400 a year of this one. It sits in one cheek of a robot's forked forearm and does two jobs on the same axis: it supports the bending wrist, and it holds the bearing of a drive shaft that runs through its middle.

Datum: the cheek's outer face, inwards positive. The cheek is 4.5 mm thick, with a Ø38 bore and four M3 threads on Ø46, at 45° to the forearm. The wrist's bearing, 25 x 37 x 7, lies from 6 to 13; its outer ring floats in the wrist. The shaft's bearing, 8 x 16 x 5, lies from -5 to -10 and must be held both ways, as it locates the shaft. Shaft and bearing go in from the wrist side; we use SB 16 snap rings. A pulley with a Ø10 boss starts at -10 and widens at -11.5.

A 3 mm zeroing pin must reach the cheek 23 mm from the axis, in line with the forearm, through an opening that can be closed. Radial load 100 N.

Both bearings share one axis, so I turn both seats on one piece, from C45.

Outside the cheek a Ø22 hub reaches to -11. Its bore is Ø16 for the shaft's bearing. A 1 mm lip with a Ø14 opening stops the outer ring on the pulley side and clears the boss; a snap ring in a groove holds the other side. The hub ends 0.5 mm before the pulley widens. Past the snap ring's groove the bore opens to Ø18, so that bearing and ring can be pushed in from the wrist.

The wrist's bearing is pressed on a Ø25 seat against a Ø28.5 shoulder, which touches only the inner ring. A Ø38 pilot fills the cheek's bore.

The flange is Ø54 and 3.5 mm thick, with four 3.4 mm holes. An M4 thread 23 mm from the axis lets the zeroing pin through and takes a plug afterwards.

The model, in FreeCAD:

```python
"""Wrist pivot."""

import math
import FreeCAD as App
import Part
from FreeCAD import Vector

PILOT_PLAY = 0.03
PRESS = 0.01
H7_PLAY = 0.01
SNAP_RING, SNAP_GROOVE, SNAP_PLAY, SNAP_LAND = (13.3, 16.8, 1.2), 1.3, 0.05, 1.3  # SB 16 as fitted: bore, outside, thick; its groove's width; its play to the bearing; the metal behind it
BEARING_LIP = (14, 1)  # across and thick: it takes a locating 688's outer ring one way, and a snap ring the other
CLEAR = {3: 3.4, 4: 4.5, 5: 5.5, 6: 6.6}
BEARING = {"684": (4, 9, 4, 5.6), "686": (6, 13, 5, 8.2), "688": (8, 16, 5, 10.6), "6805": (25, 37, 7, 28.8), "6808": (40, 52, 7, 43.8)}  # bore, outside, width, over the inner ring
ZERO_R = {"J2": 30, "J3": 30, "J5": 23, "J6": 29}


def ring_of(count, across, first=0, about=(0, 0)):
    """Evenly spaced points on a bolt circle."""
    turns = [math.radians(first + 360 * k / count) for k in range(count)]
    return [(about[0] + across / 2 * math.cos(a), about[1] + across / 2 * math.sin(a)) for a in turns]


FLAT_THICK = {"J2": 7, "J3": 7, "J5": 4, "J6": 4}
CAP_RIM = 3.5
CAP_HUB = 6
FORK_IN = 34.5
FORK_FLOOR = 39
WRIST_SEAT_Y = -26
WRIST_PIVOT_FLANGE, WRIST_PIVOT_PILOT, WRIST_PIVOT_BORE, WRIST_PIVOT_SCREWS = 54, 38, 18, ring_of(4, 46, 45)
WRIST_PULLEY_Y = FORK_FLOOR + FLAT_THICK["J5"] + CAP_HUB


def turned(profile):
    """A profile of (radius, place along the axis), revolved."""
    points = [Vector(r, 0, z) for r, z in profile]
    face = Part.Face(Part.makePolygon(points + points[:1]))
    return face.revolve(Vector(0, 0, 0), Vector(0, 0, 1), 360)


def rod(d, start, end, at=(0, 0)):
    return Part.makeCylinder(d / 2, end - start, Vector(at[0], at[1], start))


def stepped(steps, z0, inside=False, edge=0.5):
    """One side of a turned profile from (across, up to z) steps, each outside corner chamfered."""
    points, way = [], 1 if inside else -1
    for k, (d, z1) in enumerate(steps):
        r = d / 2
        for z, along, neighbour in ((z0, 1, k - 1), (z1, -1, k + 1)):
            drop = way * (steps[neighbour][0] / 2 - r) if 0 <= neighbour < len(steps) else 9
            c = min(edge, abs(drop) / 2, (z1 - z0) / 3)
            if drop > 0:
                points += [(r + way * c, z), (r, z + along * c)][::along]
            else:
                points.append((r, z))
        z0 = z1
    return points


SEAT_688 = BEARING["688"][1] + H7_PLAY
WRIST_PIVOT_END, WRIST_PIVOT_BACK, BEARING_HUB = FORK_FLOOR + WRIST_SEAT_Y, FORK_FLOOR - WRIST_PULLEY_Y, 22
WRIST_PIVOT_GROOVE = WRIST_PIVOT_BACK + BEARING["688"][2] - SNAP_PLAY

# both profiles run toward +z
outside = stepped([(BEARING_HUB, -CAP_RIM),
                   (WRIST_PIVOT_FLANGE, 0),
                   (WRIST_PIVOT_PILOT - PILOT_PLAY, FORK_FLOOR - FORK_IN),
                   (BEARING["6805"][3] - 0.3, WRIST_PIVOT_END - BEARING["6805"][2]),
                   (BEARING["6805"][0] + PRESS, WRIST_PIVOT_END)],
                  WRIST_PIVOT_BACK - BEARING_LIP[1], edge=0.4)
inside = stepped([(BEARING_LIP[0], WRIST_PIVOT_BACK),
                  (SEAT_688, WRIST_PIVOT_GROOVE + SNAP_GROOVE + 2 * SNAP_LAND),
                  (WRIST_PIVOT_BORE, WRIST_PIVOT_END)],
                 WRIST_PIVOT_BACK - BEARING_LIP[1], inside=True, edge=0.4)

part = turned(outside + inside[::-1])
part = part.cut(rod(SNAP_RING[1], WRIST_PIVOT_GROOVE, WRIST_PIVOT_GROOVE + SNAP_GROOVE))

# flange screws
holes = [rod(CLEAR[3], -CAP_RIM, 0.5, point) for point in WRIST_PIVOT_SCREWS]
# zero plug
holes.append(rod(4, -CAP_RIM, 0.5, (ZERO_R["J5"], 0)))

result = part.cut(holes)
Part.show(result)
```
